Please design the closing ring for the cutting-height drum. Depths are from the drum's top face, angles anticlockwise from straight ahead.

The drum's wall, radius 39.2 to 41.9 mm at the top and tapering 0.6° a side, is cut from above by three gaps 99° wide, centred on 60, 180 and 300°. In each runs a 6 mm lug of the motor cup. Its axis climbs anticlockwise from 37 to 7 mm deep over 90° (120 mm lead), and the gap's floor follows 3.5 mm below it. The ring must hold the lugs down. The cup, 38.3 mm in radius, comes up to 2 mm deep.

Screw posts for 3.5 mm screws stand at radius 45.8, at 0, 120 and 240°. A 12 mm wide detent strip is held at the 0° screw and drops inside the cup with 18 N of side push. Two motor cables rise in the middle and twist. The lid is 23 mm above.

If the 8 kg mower is set down on its blade guard, each lug pushes up with 26 N. 20,000 a year.

The lugs need a roof that follows their climb, so the ring carries three teeth that reach down into the drum's gaps, up to 35 mm deep. Each tooth ends in a helical face 3.5 mm above the lug's axis. With the floor below, that makes a slot 7 mm high, or 6.3 mm square to its 25° slope, which leaves a 6 mm lug 0.3 mm of play.

It is moulded in PA6-GF30, since the teeth are slender and take the 26 N. They are 3.4 mm thick at the root, with a rounded corner under the plate and 0.6° of draft, and stop 0.4° short of the gap's ends so that they drop in.

The plate is 3 mm thick and 104 mm across. A 40 mm hole passes the cables, and a 12.4 mm slot lets the detent strip down. As these openings weaken it, six ribs and two hoops up to 4 mm high stiffen the top.

The part in CadQuery (millimetres):

```python
"""Drum ring. Its three teeth close the drum's ramps to helical slots.

Z points up from the ground on the drum's axis, and the drum's top face lies at z = 146; X points straight ahead.
"""

import math
import cadquery as cq

WALL = 3  # the plate
DRAFT = 1
CORE_DRAFT = 0.6
BLEND = WALL / 2  # radius in the inside corners
CLEAR = 3.9
LUG_Z = 124
LUG_R = 44
LUGS = 3
LUG_TURN = 60
LEAD = 120
HEIGHT_TURN = 45
DRUM_R = (38.6, 42.5)
DRUM_TOP = 146
DRUM_POST_R = 45.8
RING_R = 52
DETENT_W = 12


def slope(degrees):
    return math.tan(math.radians(degrees))


def turned(*profile):
    """A profile of (radius, z), revolved about Z."""
    return cq.Workplane("XZ").polyline(profile).close().revolve(360, (0, 0, 0), (0, 1, 0))


def rod(d, z0, z1):
    return cq.Workplane("XY", origin=(0, 0, z0)).circle(d / 2).extrude(z1 - z0)


def ramp(above, top, spare):
    """The room over one lug's helical path, from that far above its axis up to top."""
    reach, sections = HEIGHT_TURN + spare, []
    for k in range(9):
        angle = reach * (k / 4 - 1)
        z = LUG_Z + above + LEAD * angle / 360
        lean = (k / 4 - 1) * (top - z) * slope(DRAFT)
        corners = [(DRUM_R[0] - 2, 0, z), (LUG_R + 1, 0, z), (LUG_R + 1, lean, top), (DRUM_R[0] - 2, lean, top)]
        wire = cq.Wire.makePolygon([cq.Vector(*c) for c in corners], close=True)
        sections.append(wire.rotate(cq.Vector(0, 0, 0), cq.Vector(0, 0, 1), angle))
    return cq.Workplane(obj=cq.Solid.makeLoft(sections))


top, low = DRUM_TOP + WALL, LUG_Z - 16
lean = (DRUM_TOP - low) * slope(CORE_DRAFT)
skirt = (
    turned((DRUM_R[0] + 0.3, DRUM_TOP), (DRUM_R[1] - 0.2, DRUM_TOP), (DRUM_R[1] - 0.2 - lean, low), (DRUM_R[0] + 0.3 + lean, low))
    .union(rod(2 * RING_R, DRUM_TOP, top))
    .edges("%CIRCLE")
    .filter(lambda e: abs(e.Center().z - DRUM_TOP) < 1e-3 and e.radius() < DRUM_R[1])
    .fillet(BLEND)
    .intersect(rod(2 * RING_R, low, DRUM_TOP))
)
tooth = skirt.intersect(ramp(3.5, DRUM_TOP + 1, 4))

plate = cq.Workplane("XY", origin=(0, 0, DRUM_TOP))
ring = (
    plate.circle(RING_R)
    .circle(20)  # the motor's cable
    .extrude(WALL)
    .cut(plate.box(DRUM_R[0] - 1, DETENT_W + 0.4, WALL, centered=(False, True, False)))  # the detent
    .cut(plate.polarArray(DRUM_POST_R, 0, 360, LUGS).circle(CLEAR / 2).extrude(WALL))
)
for i in range(LUGS):
    ring = ring.union(tooth.rotate((0, 0, 0), (0, 0, 1), LUG_TURN + i * 360 / LUGS))

flare = 5 * slope(DRAFT)
gap = (
    cq.Workplane("YZ")
    .polyline([(-7.5, top), (7.5, top), (7.5 + flare, top + 5), (-7.5 - flare, top + 5)])
    .close()
    .extrude(RING_R)
)
for r in (23, DRUM_R[0] - 1):
    hoop = turned((r - 0.9, top), (r - 0.8, top + 4), (r + 0.8, top + 4), (r + 0.9, top))
    ring = ring.union(hoop.cut(gap))

# A drafted rib, 1.6 thick at its tip
grow = 2 * 3.5 * slope(CORE_DRAFT)
rib = (
    cq.Workplane("XY", origin=((23 + RING_R - 1) / 2, 0, top))
    .rect(RING_R - 1 - 23 + grow, 1.6 + grow)
    .extrude(3.5, taper=CORE_DRAFT)
)
for i in range(6):
    ring = ring.union(rib.rotate((0, 0, 0), (0, 0, 1), 30 + i * 60))

result = ring
```
